In a ball launcher's hopper, a rotor carries 40 mm balls under a fixed roof, and this part, ahead of the roof's edge, keeps the heap from pressing on a pocket as it goes in, yet must give way to a ball that is still dropping into place. The roof is 2 mm thick, slopes up at 11° from a radial edge between 27 and 77 mm from the rotor's axis, and has two 3.2 mm holes, 39 and 66 mm out along the edge and 5 and 8 mm up the slope. Seated balls pass 51 mm from the axis with their tops 4.5 mm below the roof's upper face at its edge. The rotor can push with 7 N there; one is needed for each of 20,000 launchers a year.

A hard edge would pinch a half-seated ball, so the part is a soft leaf, moulded in TPE of 60 Shore A.

It lies on the roof and carries the slope on downward, 20° ahead of the edge. On the balls' path that is 17 mm of overhang, and the leaf's underside comes down to 1.1 mm above a seated ball. A seated ball slips under, and one that stands higher lifts the leaf. Its pegs hold it down some 6 mm behind the roof's edge, so it bends up over 23 mm. At 3 mm thick and 40 mm wide, with a modulus of about 4 MPa, lifting it 5 mm takes 3 × 4 × 90/23³ × 5 = 0.4 N, well within the rotor's push.

The leaf runs from 32 to 72 mm radius, with rounded corners and sloping edges that balls roll over. Two 3 mm pegs with barbs are pulled through the roof's holes, so no screw stands in the balls' way. A barb alone would leave nothing to pull by: when its cone, which widens to 4.2 mm, first meets the edge of the 3.2 mm hole, its end is less than 1 mm into the 2 mm roof. So each peg has a tail 15 mm long, which narrows from 2.8 to 2.5 mm, and 13 mm of it then hangs below the roof. It is gripped from below and then cut off close under the barb, clear of the balls, before the roof goes over the rotor.

CAD program (build123d, mm):

```python
"""Wiper. A soft leaf ahead of the roof: it holds the heap off a pocket, and gives way to a ball that is still dropping in. Its pegs are pulled through the roof"""

from math import cos, radians, sin
from build123d import *

DRAFT = 0.5
WALL = 2
WIPER_R, WIPER_ARC, WIPER_T, WIPER_PEG_D = (32, 72), (-20, 16), 3, 3  # its arc runs from ahead of the eave onto the roof
WIPER_PEGS = [(39, 5), (66, 8)]  # along the eave, and up from it
WIPER_TAIL_D, WIPER_TAIL_L = 2.5, 15  # each peg is pulled in by its tail, which is then cut off close under the barb


def polar(radius, angle):
    return radius * cos(radians(angle)), radius * sin(radians(angle))


def down(x=0, y=0, z=0):
    return Plane((x, y, z), x_dir=(1, 0, 0), z_dir=(0, 0, -1))


def turn(points, on=Plane.XY, mode=Mode.ADD, rounds=()):
    """Revolves an outline of (radius, height) about the normal of a plane; rounds: (corner, radius)."""
    with BuildSketch(Plane(on.origin, x_dir=on.x_dir, z_dir=-on.y_dir)) as half:
        Polygon(*points, align=None)
        for corner, radius in rounds:
            fillet(half.vertices().sort_by_distance(points[corner])[0], radius)
    return revolve(half.sketch, Axis(on.origin, on.z_dir), mode=mode)


def drafted(sketch, on, h, mode=Mode.ADD, draft=DRAFT):
    """A flat sketch, set on a plane and extruded so that it narrows."""
    with BuildPart(mode=Mode.PRIVATE) as prism:
        for face in sketch.faces():
            extrude(face if face.normal_at().Z > 0 else -face, h, taper=draft)
    placed = on.location * prism.part
    return placed if mode == Mode.PRIVATE else add(placed, mode=mode)


def sector(r0, r1, a0, a1, corner=0):
    with BuildSketch() as shape:
        Circle(r1)
        Circle(r0, mode=Mode.SUBTRACT)
        Polygon((0, 0), polar(2 * r1, a0), polar(2 * r1, a1), align=None, mode=Mode.INTERSECT)
        if corner:
            fillet(shape.vertices(), corner)
    return shape.sketch


r, tail, end = WIPER_PEG_D / 2, WIPER_TAIL_D / 2, WALL + 2 + WIPER_TAIL_L
with BuildPart() as wiper:
    drafted(sector(*WIPER_R, *WIPER_ARC, 3), Plane.XY, WIPER_T, draft=10)
    for at in WIPER_PEGS:
        turn([(0, 0), (r, 0), (r, WALL), (r + 0.6, WALL), (r + 0.6, WALL + 0.4), (tail + 0.15, WALL + 2), (tail, end), (0, end)], down(*at))

result = wiper.part
```
